Needed: the front of a patrol robot's cabin, between roof, bonnet and side panels, all of 2 mm aluminium sheet.

- Datum: the middle of the roof's front edge.
- Corners on each side, as ahead / out / down in mm: roof front 0 / 130 / 0; roof corner −135 / 285 / 0; side 57 / 314 / 201; bonnet 102 / 275 / 212. The surfaces between them are flat.
- A black plastic pane covers the front facet from 28 to 186 mm down, on foam tape 12 mm wide. Radio aerials behind it need a clear view. Two smaller panes are taped to the side facets at the same height; nothing behind those needs a view.
- Two snap-in distance probes with 26 mm heads sit square on the front facet, 174 mm out and 200 down, and look forward and 26 degrees up. Each needs a 22.3 mm hole in sheet of 2.0 to 2.3 mm.
- It carries only itself, panes and probes. Sun and rain; the joints must be tight.
- 100 a year.

Three flat facets with two straight folds come out of one laser-cut blank. Folding them saves two long welds in the most visible place. I use 2 mm 5052, which bends to a 2 mm inside radius, welds to the neighbours and suits the probes' clips. Each fold turns about 37 degrees.

Metal would blind the aerials, so the front facet is cut out behind the pane. The opening stays 18 mm inside the pane's edge all round: 12 for the tape and 6 to spare. Its corners are rounded to 6 mm.

At the roof and the side panels the outer edges end where the inside corners of the sheets touch. This leaves a vee outside for the weld, which is then ground flush and painted. Along the bonnet the angle is hollow: there the outside corners touch, the vee opens into the cabin, and the weld is laid from inside.

The weak spot is at the probes: only 2 mm of metal is left between each hole and the welded lower edge. A weld in 2 mm aluminium melts about 3 mm to each side, so it would run into the hole; and outside, the probe's head ends only 0.3 mm from the bonnet, which leaves no room for a bead. The weld must therefore stop 20 mm to each side of the hole's middle. Those 40 mm of the vee are filled flush with seam sealer from inside after painting, and the hole is checked before the probe goes in.

CAD program (CadQuery, mm):

```python
"""Screen frame. x forward, y left, z up; the origin lies on the floor midway between the robot's axles, and the middle of the roof's front edge at (255, 0, 757)."""

from math import degrees, radians, tan
import cadquery as cq

X, Y, Z = cq.Vector(1, 0, 0), cq.Vector(0, 1, 0), cq.Vector(0, 0, 1)
SKIN = 2
BEND_R = 2  # inside radius
HALF_W, ROOF_Z = 330, 757
TAIL_X, BELT_REAR_Z = -820, 580
CORNER_X, BELT_FRONT_Z = 738, 407
TUMBLEHOME = 9
ROOF_CORNER_X, ROOF_FRONT_X, ROOF_FRONT_Y = 120, 255, 130
PILLAR_X, COWL_X, COWL_Z = 297, 357, 545
NOSE_X, NOSE_Z, NOSE_Y = 790, 405, 203
PANE_FOOT_Z, PANE_HEAD_Z, PANE_LAP = 571, 729, 18
PROBE_HOLE = 22.3
COWL_PROBE = (174, 557)


def plane_of(a, b, c):
    """The plane through three points, which run anticlockwise seen from outside."""
    return cq.Plane(origin=a, xDir=b - a, normal=(b - a).cross(c - a))


def meet(*planes):
    """The point that three planes share."""
    n = [p.zDir for p in planes]
    parts = [n[(k + 1) % 3].cross(n[(k + 2) % 3]) * n[k].dot(p.origin) for k, p in enumerate(planes)]
    return (parts[0] + parts[1] + parts[2]) * (1 / n[0].dot(n[1].cross(n[2])))


def on(plane, x=None, y=None, z=None):
    """The point of a plane that has the two given coordinates."""
    return meet(plane, *(cq.Plane(origin=way * value, normal=way) for way, value in ((X, x), (Y, y), (Z, z)) if value is not None))


def across(*points):
    """A facet that spans the centre line, from its corners on the right side."""
    return [*points, *(cq.Vector(p.x, -p.y, p.z) for p in reversed(points))]


def inset(plane, facet, margins):
    """A facet's corners after each edge has moved in by its margin."""
    edges = []
    for a, b, m in zip(facet, facet[1:] + facet[:1], margins):
        inward = plane.zDir.cross(b - a).normalized()
        edges.append(cq.Plane(origin=a + inward * m, normal=inward))
    return [meet(plane, edges[k - 1], edges[k]) for k in range(len(edges))]


def sheet(plane, corners):
    """A flat piece of the skin, which lies inward of its plane."""
    return cq.Workplane(plane).polyline([plane.toLocalCoords(p) for p in corners]).close().extrude(-SKIN)


BELT_REAR, BELT_FRONT = cq.Vector(TAIL_X, -HALF_W, BELT_REAR_Z), cq.Vector(CORNER_X, -HALF_W, BELT_FRONT_Z)
NOSE_TOP = cq.Vector(NOSE_X, -NOSE_Y, NOSE_Z)
SHOULDER = plane_of(BELT_REAR, BELT_FRONT, BELT_REAR + cq.Vector(0, tan(radians(TUMBLEHOME)), 1))
ROOF_CORNER, ROOF_FRONT = on(SHOULDER, x=ROOF_CORNER_X, z=ROOF_Z), cq.Vector(ROOF_FRONT_X, -ROOF_FRONT_Y, ROOF_Z)
SCREEN = plane_of(cq.Vector(COWL_X, 0, COWL_Z), cq.Vector(COWL_X, 1, COWL_Z), ROOF_FRONT)
PILLAR = plane_of(ROOF_FRONT, ROOF_CORNER, on(SHOULDER, x=PILLAR_X, z=PANE_FOOT_Z))
COWL = on(PILLAR, x=COWL_X, z=COWL_Z)
COWL_SIDE = meet(plane_of(BELT_FRONT, NOSE_TOP, COWL), SHOULDER, PILLAR)
SCREEN_FOOT, SCREEN_HEAD = (meet(SCREEN, PILLAR, cq.Plane(origin=Z * z, normal=Z)) for z in (PANE_FOOT_Z, PANE_HEAD_Z))

# toward the roof and the shoulders the corners on the inside of the angle touch, and leave a vee for the weld
bend_angle = PILLAR.zDir.getAngle(SCREEN.zDir)
setback = tan(bend_angle / 2) * (BEND_R + SKIN)
screen_roof, pillar_roof, pillar_shoulder = (
    tan(p.zDir.getAngle(n) / 2) * SKIN for p, n in ((SCREEN, Z), (PILLAR, Z), (PILLAR, SHOULDER.zDir))
)
screen = inset(SCREEN, across(ROOF_FRONT, COWL), [setback, 0, setback, screen_roof])
pillar = inset(PILLAR, [ROOF_CORNER, COWL_SIDE, COWL, ROOF_FRONT], [pillar_shoulder, 0, setback, pillar_roof])

# the bend runs as far as both flats do
foot, head = pillar[2], pillar[3]
way = (head - foot).normalized()
start = foot + way * max((screen[1] - foot).dot(way), 0)
end = head + way * min((screen[0] - head).dot(way), 0)
bend = (
    cq.Workplane(cq.Plane(origin=start - PILLAR.zDir * SKIN, xDir=way, normal=way.cross(PILLAR.zDir)))
    .rect((end - start).Length, SKIN, centered=False)
    .revolve(degrees(bend_angle), (0, -BEND_R), (1, -BEND_R))
)

side = sheet(PILLAR, pillar).union(bend)
panel = sheet(SCREEN, screen).union(side).union(side.mirror("XZ"))

# the window behind the pane, which leaves the aerials a view
window = sheet(SCREEN, inset(SCREEN, across(SCREEN_HEAD, SCREEN_FOOT), [PANE_LAP] * 4))
panel = panel.cut(window.edges(cq.selectors.ParallelDirSelector(SCREEN.zDir)).fillet(6))

probes = [SCREEN.toLocalCoords(on(SCREEN, y=s * COWL_PROBE[0], z=COWL_PROBE[1])) for s in (1, -1)]
panel = panel.cut(cq.Workplane(SCREEN).pushPoints(probes).circle(PROBE_HOLE / 2).extrude(12, both=True))

result = panel
```
